- **Job:** hold a ship's compass card in 2.4 L of water and alcohol, and swing in a gimbal ring. 300 a year.
- **Datum:** centre of the swing axis x; z up, y to the ship's head.
- **Pivots:** plain pins 5.9 mm across, 9 mm long, shoulders at x = ±126.65; 270 N each.
- **Top:** glass 194 × 5, underside at z = 24.9, between gaskets 197 across, each squeezed to 1.6. A bezel seats at z = 29.5 with twelve M3 screws at radius 103.5. A turning skirt, 218 bore, hangs to z = 26.5.
- **Bottom:** disc 221 across, top at z = -39, with twelve M4 screws at radius 106; O-ring 198 × 2.
- **Side:** filler boss 17 across, its back at y = -113, z = -12.5, with a spigot 11.9 across; 2.5 mm pointer wire at +y, z = 0.
- **Room:** card 165 across inside, tilting 10°; all outside within 128.5 of the centre.
- Salt air, -30 to +60 °C, non-magnetic.

The bowl must be tight, non-magnetic and solderable, so it is sand cast in brass CC754S, then turned and painted. The outside is widest, 232 mm, on the swing axis and tapers both ways by a little over 2°, so the pattern parts there. Walls are 6 to 7 mm.

A ledge of 183 mm bore and 4.3 mm thickness carries the lower gasket. The shoulder at z = 25.5 passes 1 mm under the turning skirt.

Two 28 mm bosses, blended in with 7 mm radii, end at x = ±126.5 and leave 0.15 mm at each end, so 0.3 mm of end play in all. Their 6 mm bores are blind, 10.5 mm deep, with 7 mm of metal left before the liquid. Pin pressure is 270 / (5.9 × 9) = 5 MPa.

Below, a groove 1.5 mm deep squeezes the O-ring by 25%, and a short skirt surrounds the disc with 0.5 mm of room; the M4 screws, in 4.5 mm holes, centre it to 0.25 mm. The M4 holes sit outside the seal and end 2.7 mm short of the liquid. Only the filler and pointer holes pass through the wall; solder closes them.

The model, in FreeCAD:

```python
"""Bowl."""

import math

import FreeCAD as App
import Part
from FreeCAD import Vector

M3, M4 = 3, 4
PITCH = {M3: 0.5, M4: 0.7}
TAP_DEPTH = {M3: 5.2, M4: 8.2}
CEMENT = 0.1
BOWL_R, BOWL_TOP_R, BOWL_LOW_R, SHOULDER_ROUND = 116, 115, 114, 3
BOWL_LOW, SHOULDER, BOWL_TOP = -46, 25.5, 29.5
NECK_R, WALL_R, LEDGE_R, LEDGE_Z, GLASS_ROOM_R = 108.5, 109, 91.5, 19, 98.5
FLOOR_Z, FLOOR_R, MOUTH_R, MOUTH_Z, FLARE_Z = -39, 111, 96.5, -31, -22
SEAL_BORE = 198
SEAL_DEPTH = 1.5
SEAL_W = 2.8
BOSS_D, BOSS_X, BOSS_BLEND = 28, 126.5, 7
JOURNAL_D = 6
JOURNAL_DEPTH = 10.5
JOURNAL_MOUTH = 6.6
FILLER_Z = -12.5
FILLER_SEAT = 113
FILLER_SEAT_D = 17.5
FILLER_SPIGOT_D = 12
LUBBER_D = 2.5
THROUGH_WALL = BOWL_R - WALL_R + 2
GLASS_T = 5
GASKET_SQUEEZED = 1.6
BEZEL_T = 4
LIP_T = 2
GLASS_SEAT = BOWL_TOP + BEZEL_T - LIP_T - GLASS_T - 2 * GASKET_SQUEEZED
BEZEL_HOLES_R = 103.5
FLOOR_HOLES_R = 106


def rim(shape, r, z):
    """Picks the circular edge of that radius at that height."""
    return [
        e for e in shape.Edges
        if isinstance(e.Curve, Part.Circle) and abs(e.Curve.Radius - r) < 0.01 and abs(e.Curve.Center.z - z) < 0.01
    ]


def tap(r, z, d, way):
    """Blind threads, drilled three pitches deeper."""
    holes = []
    for i in range(12):
        angle = math.radians(15 + 30 * i)
        place = Vector(r * math.cos(angle), r * math.sin(angle), z)
        axis = Vector(0, 0, way)
        thread = Part.makeCylinder(d / 2, TAP_DEPTH[d], place, axis)
        core = Part.makeCylinder((d - PITCH[d]) / 2, TAP_DEPTH[d] + 3 * PITCH[d], place, axis)
        holes.append(thread.fuse(core))
    return Part.makeCompound(holes)


def journal(side):
    """Countersunk pivot hole in the boss on that side."""
    mouth = Vector(side * BOSS_X, 0, 0)
    inward = Vector(-side, 0, 0)
    hole = Part.makeCylinder(JOURNAL_D / 2, JOURNAL_DEPTH, mouth, inward)
    return hole.fuse(Part.makeCone(JOURNAL_MOUTH / 2, 0, JOURNAL_MOUTH / 2, mouth, inward))


def bowl_body(section):
    """A bowl of that half section, with the two pivot bosses blended in."""
    points = [Vector(0, r, z) for r, z in section]
    profile = Part.Face(Part.makePolygon(points + points[:1]))
    bowl = profile.revolve(Vector(0, 0, 0), Vector(0, 0, 1), 360)
    boss = Part.makeCylinder(BOSS_D / 2, BOSS_X - FLOOR_R, Vector(FLOOR_R, 0, 0), Vector(1, 0, 0))
    body = bowl.fuse(boss).fuse(boss.mirror(Vector(0, 0, 0), Vector(1, 0, 0)))
    boss_roots = [e for e in body.Edges if FLOOR_R < abs(e.CenterOfMass.x) < BOWL_R]
    body = body.makeFillet(BOSS_BLEND, boss_roots)
    body = body.makeFillet(SHOULDER_ROUND, rim(body, BOWL_TOP_R, SHOULDER))
    body = body.makeFillet(3, rim(body, WALL_R, LEDGE_Z))
    return body.makeFillet(5, rim(body, WALL_R, FLARE_Z))


bowl_section = [
    (BOWL_LOW_R, BOWL_LOW), (BOWL_R, 0), (BOWL_TOP_R, SHOULDER), (NECK_R, SHOULDER), (NECK_R, BOWL_TOP),
    (GLASS_ROOM_R, BOWL_TOP), (GLASS_ROOM_R, GLASS_SEAT), (LEDGE_R, GLASS_SEAT), (LEDGE_R, LEDGE_Z),
    (WALL_R, LEDGE_Z), (WALL_R, FLARE_Z), (MOUTH_R, MOUTH_Z), (MOUTH_R, FLOOR_Z), (FLOOR_R, FLOOR_Z), (FLOOR_R, BOWL_LOW),
]

seal_base = Vector(0, 0, FLOOR_Z)
seal_groove = Part.makeCylinder(SEAL_BORE / 2 + SEAL_W, SEAL_DEPTH, seal_base).cut(
    Part.makeCylinder(SEAL_BORE / 2, SEAL_DEPTH, seal_base)
)
filler = Vector(0, -FILLER_SEAT, FILLER_Z)
filler_seat = Part.makeCylinder(FILLER_SEAT_D / 2, 3, filler, Vector(0, -1, 0))
filler_hole = Part.makeCylinder(FILLER_SPIGOT_D / 2, THROUGH_WALL, filler, Vector(0, 1, 0))
lubber_hole = Part.makeCylinder((LUBBER_D + CEMENT) / 2, THROUGH_WALL, Vector(0, BOWL_R + 1, 0), Vector(0, -1, 0))

result = (
    bowl_body(bowl_section)
    .cut(seal_groove)
    .cut(tap(BEZEL_HOLES_R, BOWL_TOP, M3, -1))
    .cut(tap(FLOOR_HOLES_R, FLOOR_Z, M4, 1))
    .cut(journal(1))
    .cut(journal(-1))
    .cut(filler_seat)
    .cut(filler_hole)
    .cut(lubber_hole)
)
Part.show(result)
```
